An indoor toy quadcopter of 35 g needs a soft ring round its propeller guard to take the blow when it meets a wall: 8 N from any side. The ring may weigh 4 g at most. Dimensions in mm from the floor (z 0) and the central axis, 0° forward.

It sits round a hoop of 73.3 outside radius, between z 21.6 and 27. At 45, 135, 225 and 315° it is held between a saddle below and a pad above, with a post through it at radius 77, 3.4 thick at the bottom and 3.7 at the top. Saddles run from radius 71.8 (6.2 wide, top z 12.2) to 79.2 (4.6 wide), level at z 14.1 beyond radius 74.7. Pads are 13 wide at radius 75 and 9.5 at 79; their undersides climb from z 25.9 at the hoop to 29.4 at radius 75.3, then fall to 28.5 at 79.

Blades turn between z 24.5 and 28. Keep within 190 across. We build 200,000 a year.

Mass picks the material. The ring comes to about 74 cm³, which is 2.6 g in polyethylene foam of 0.035 g/cm³; a foam of 0.15 g/cm³ would weigh 11 g.

The section is a solid D, 9.2 mm thick and 21.8 mm high, from z 9.2 to 31, so it covers the blades' height with room on both sides. The flat side lies on the hoop, and the round side meets the wall. The outside is 165 mm across.

Cutting rings from sheet would waste the whole middle. A strip is laid round a hot mould instead, which presses the section and fuses the ends in a butt joint, placed at the rear. The mould parts at the widest line, z 20, and the post holes widen both ways from there so that the ring releases. It also presses the seats for pads and saddles, with rounded dents about them, so the ring can't turn on the guard.

The model, in CadQuery:

```python
"""Bumper."""

import math
import cadquery as cq

STATION_R = 77.0  # the four posts through the ring
DRAFT = 1.0
FIT = 0.1
SADDLE_RI = 71.8
SADDLE_RO = 79.2
SADDLE_HALF = 3.1
SADDLE_TIP_HALF = 2.3
SADDLE_Z = 12.1
SADDLE_T = 2.0
SADDLE_KNEE = 75.3
SADDLE_TOP = SADDLE_Z + SADDLE_T
SADDLE_BACK = [(SADDLE_RI, SADDLE_Z + 0.1), (SADDLE_RI + 1.6, SADDLE_Z + 0.6), (SADDLE_KNEE - 0.6, SADDLE_TOP)]
CROWN = [(0, 43.0), (37.2, 39.5), (77.0, 30.5)]  # radius and height of the guard's top
BAR_W = 2.25
FORK_R, BRANCH_END = CROWN[1][0], (75.0, 5.2)
HOOP_RI = 71.0
HOOP_RO = 73.3
PAD_RI, PAD_RO, PAD_Z, PAD_LIP_Z, SCOOP_Z = 75.0, 79.3, 29.4, 28.5, 24.0
POST_D = 3.7
FOAM_RI, FOAM_RO, FOAM_Z, FOAM_MID, FOAM_TOP = HOOP_RO, 82.5, 9.2, 20.0, 31.0
FOAM_CHIN, FOAM_BROW, FOAM_EDGE = (79.5, 12.3), (79.8, 28.3), 0.5  # radius and height on the D section
FOAM_PINCHES = [(24.0, 29.7, 12), (-14.0, 12.0, -20)]  # by pad and saddle: radius of the dent, its height at the post, its fall outward
FOAM_SEAM_W, FOAM_SEAM_H = 0.5, 0.25  # the line of the butt joint, which fuses in the press
REAR = cq.Plane(origin=(0, 0, 0), xDir=(-1, 0, 0), normal=(0, 1, 0))  # the half plane in which the round sections are drawn
ORIGIN, UP = cq.Vector(0, 0, 0), cq.Vector(0, 0, 1)


def lean(height, angle=DRAFT):
    return height * math.tan(math.radians(angle))


def both_sides(half):
    """Corners of an outline that is symmetric about x."""
    return [(x, -y) for x, y in half] + half[::-1]


FORK = cq.Vector(FORK_R * math.cos(math.radians(45)), FORK_R * math.sin(math.radians(45)), 0)
BRANCH_WAY = (cq.Vector(*BRANCH_END, 0) - FORK).normalized()


def branch_y(x, across=0.0):
    """Where the middle line of a guard bar that ends at a pad, or a line so far beside it, crosses x."""
    return FORK.y + (x - FORK.x) * BRANCH_WAY.y / BRANCH_WAY.x + across / BRANCH_WAY.x


def pad_plan(across):
    return both_sides([(x, branch_y(x, across)) for x in (HOOP_RI - 2, FOAM_RO + 1)])


PAD_UNDERSIDE = [(HOOP_RI + 0.6, SCOOP_Z - 1), (PAD_RI + 0.3, PAD_Z), (PAD_RO - 1.5, PAD_Z - 0.3), (PAD_RO - 0.4, PAD_LIP_Z)]


def saddle_plan(grow, reach):
    return both_sides([(SADDLE_RI, SADDLE_HALF + grow), (SADDLE_RO, SADDLE_TIP_HALF + grow), (reach, SADDLE_TIP_HALF + grow)])


def foam_section(shrink=0.0):
    ri, low, top = FOAM_RI + shrink, FOAM_Z + shrink, FOAM_TOP - shrink
    edge = ri + lean(FOAM_TOP - FOAM_MID, DRAFT * 0.6)
    widest, chin, brow = (FOAM_RO - shrink, FOAM_MID), (FOAM_CHIN[0] - shrink, FOAM_CHIN[1] + shrink), (FOAM_BROW[0] - shrink, FOAM_BROW[1])
    heel, ridge = (edge + FOAM_EDGE, low), (edge + FOAM_EDGE, top)
    section = (
        cq.Workplane(REAR)
        .moveTo(*heel)
        .lineTo(edge, low + FOAM_EDGE)
        .lineTo(ri, FOAM_MID)
        .lineTo(edge, top - FOAM_EDGE)
        .lineTo(*ridge)
        .spline([ridge, brow, widest], tangents=[(1, 0), (0, -1)])
        .spline([widest, chin, heel], tangents=[(0, -1), (-1, -0.2)])
        .close()
    )
    # the two splines join smoothly into one edge
    return cq.Face.makeFromWires(section.val()).clean()


def make_pinch():
    """The room of one pad, post and saddle, and the dents round them."""
    cradle = (
        cq.Workplane("XZ")
        .polyline([*SADDLE_BACK, (FOAM_RO, SADDLE_TOP), (FOAM_RO, 0), (SADDLE_RI, 0)])
        .close()
        .extrude(SADDLE_HALF + 1, both=True)
        .intersect(cq.Workplane("XY").polyline(saddle_plan(FIT, FOAM_RO)).close().extrude(FOAM_MID))
    )
    over_pad = (
        cq.Workplane(REAR)
        .polyline([*PAD_UNDERSIDE, (FOAM_RO, PAD_LIP_Z), (FOAM_RO, FOAM_TOP + 1), (PAD_UNDERSIDE[0][0], FOAM_TOP + 1)])
        .close()
        .revolve(360, (0, 0), (0, 1))
    )
    pinch = (
        cq.Workplane("XY", origin=(0, 0, SCOOP_Z - 2))
        .polyline(pad_plan(BAR_W / 2 + 2 * FIT))
        .close()
        .extrude(12)
        .intersect(over_pad)
        .union(cradle)
    )
    waist, half = POST_D / 2 - FIT / 2, FOAM_TOP - FOAM_MID
    for way in (UP, -UP):  # drafted both ways from the parting
        post = cq.Solid.makeCone(waist, waist + lean(half), half, cq.Vector(STATION_R, 0, FOAM_MID), way)
        pinch = pinch.union(cq.Workplane(obj=post))
    for r, z, fall in FOAM_PINCHES:
        dent = (
            cq.Workplane("YZ", origin=(-7, 0, r))
            .circle(abs(r))
            .extrude(14)
            .rotate((0, 0, 0), (0, 1, 0), fall)
            .translate((STATION_R, 0, z))
        )
        pinch = pinch.union(dent)
    return pinch


def make_bumper():
    """The ring, with x toward the nose and its seam at the rear."""
    seam = math.degrees(FOAM_SEAM_W / STATION_R)
    ring = cq.Solid.revolve(foam_section().rotate(ORIGIN, UP, seam), 360 - seam, ORIGIN, UP)
    joint = cq.Solid.revolve(foam_section(FOAM_SEAM_H), seam, ORIGIN, UP)
    bumper = cq.Workplane(obj=ring).union(cq.Workplane(obj=joint))
    pinch = make_pinch()
    for angle in (45, 135, 225, 315):
        bumper = bumper.cut(pinch.rotate((0, 0, 0), (0, 0, 1), angle))
    return bumper


result = make_bumper()
```
